A small air-cooled petrol engine needs a flange that joins its exhaust port to a thin-walled stainless bellows.

Interfaces, from the port's centre:
- Port 26 across, in an aluminium head, with M8 threads 22 deep at 29 to each side.
- The head's flat face reaches 45 from the centre along the line of the threads. Across that line it reaches 160 to one side but only 10 to the other, where a corner of radius 10 begins; the head ends at 20.
- A steel-faced graphite gasket, 1.5 thick, lies between.
- The bellows' plain end is 28.6 outside, and is welded to the flange.
- The screws are M8 × 25 socket head, 13 across the head.

Conditions: red-hot gas, vibration, rain on a hot pipe. The bellows takes up the engine's movement, so the flange carries little load, but it must stay flat enough to seal. One per machine, 100 machines a year.

Heat, rain and a weld to thin stainless tube all point to 304, which needs no coating that could burn off. The shape is flat, so it is laser-cut and needs no other work.

The thickness is 7.9 mm. Two screws pull only at the ends, and a thin plate would bow between them and leak at the middle. With the gasket, the M8 × 25 screws still go 15.6 mm into the aluminium, nearly twice their diameter.

The outline is a rounded lozenge, 84 × 46: a radius of 23 round the pipe and of 13 round each screw. Along the line of the screws it ends 3 mm inside the head's face. Across that line it needs a flat seat that reaches at least 23 mm to both sides of the port. On one side the head's flat ends 10 mm from the centre, 13 mm short of the flange's edge and 3 mm short of the port's own, so hot gas escapes past the gasket at the head's rounded corner. No other outline of the flange cures that, so the engine's designer is asked to carry the head 15 mm further on that side, to end 35 mm from the port's centre. With the same corner radius of 10 the flat then reaches 25 mm, 2 mm past the flange's edge. This must be settled before the flange is made. The flange suits that head as it is; on a head without the longer seat the joint leaks, and the engine must not be run with it. The bore is 28.9, a slip fit for the tube before it is welded. Between the bore and each 9 mm screw hole there are 10 mm of metal, and the screw heads clear the tube by 8 mm.

CAD program (FreeCAD, mm):

```python
"""Exhaust flange."""

import FreeCAD as App
import Part
from FreeCAD import Vector
from math import acos, cos, sin

FORK_T = 7.94
PIPE_D = 28.575
PORT_BOLTS = 29
CLEARANCE = {3: 3.4, 4: 4.5, 5: 5.5, 6: 6.6, 8: 9, 10: 11, 12: 13, 20: 21}


def drill(shape, d, spots, depth=30):
    """Holes at spots of the plane, reaching depth to both sides of it."""
    holes = [Part.makeCylinder(d / 2, 2 * depth, Vector(x, y, -depth)) for x, y in spots]
    return shape.cut(holes)


def band_face(x, end_r, middle_r):
    """The face inside a band round a middle circle and an end circle at x to both sides of it."""
    a = acos((middle_r - end_r) / x)
    u, v = cos(a), sin(a)
    end_x, end_y = x + end_r * u, end_r * v
    mid_x, mid_y = middle_r * u, middle_r * v

    right = [Vector(end_x, -end_y, 0), Vector(x + end_r, 0, 0), Vector(end_x, end_y, 0)]
    top = [Vector(mid_x, mid_y, 0), Vector(0, middle_r, 0), Vector(-mid_x, mid_y, 0)]
    left = [Vector(-end_x, end_y, 0), Vector(-x - end_r, 0, 0), Vector(-end_x, -end_y, 0)]
    bottom = [Vector(-mid_x, -mid_y, 0), Vector(0, -middle_r, 0), Vector(mid_x, -mid_y, 0)]

    arcs = [right, top, left, bottom]
    edges = []
    for arc, following in zip(arcs, arcs[1:] + arcs[:1]):
        edges.append(Part.Arc(*arc).toShape())
        edges.append(Part.LineSegment(arc[2], following[0]).toShape())
    return Part.Face(Part.Wire(edges))


t = FORK_T

face = band_face(PORT_BOLTS, 13, 23)
plate = face.extrude(Vector(0, 0, t))
plate = drill(plate, PIPE_D + 0.3, [(0, 0)])
plate = drill(plate, CLEARANCE[8], [(-PORT_BOLTS, 0), (PORT_BOLTS, 0)])

result = plate
Part.show(result)
```
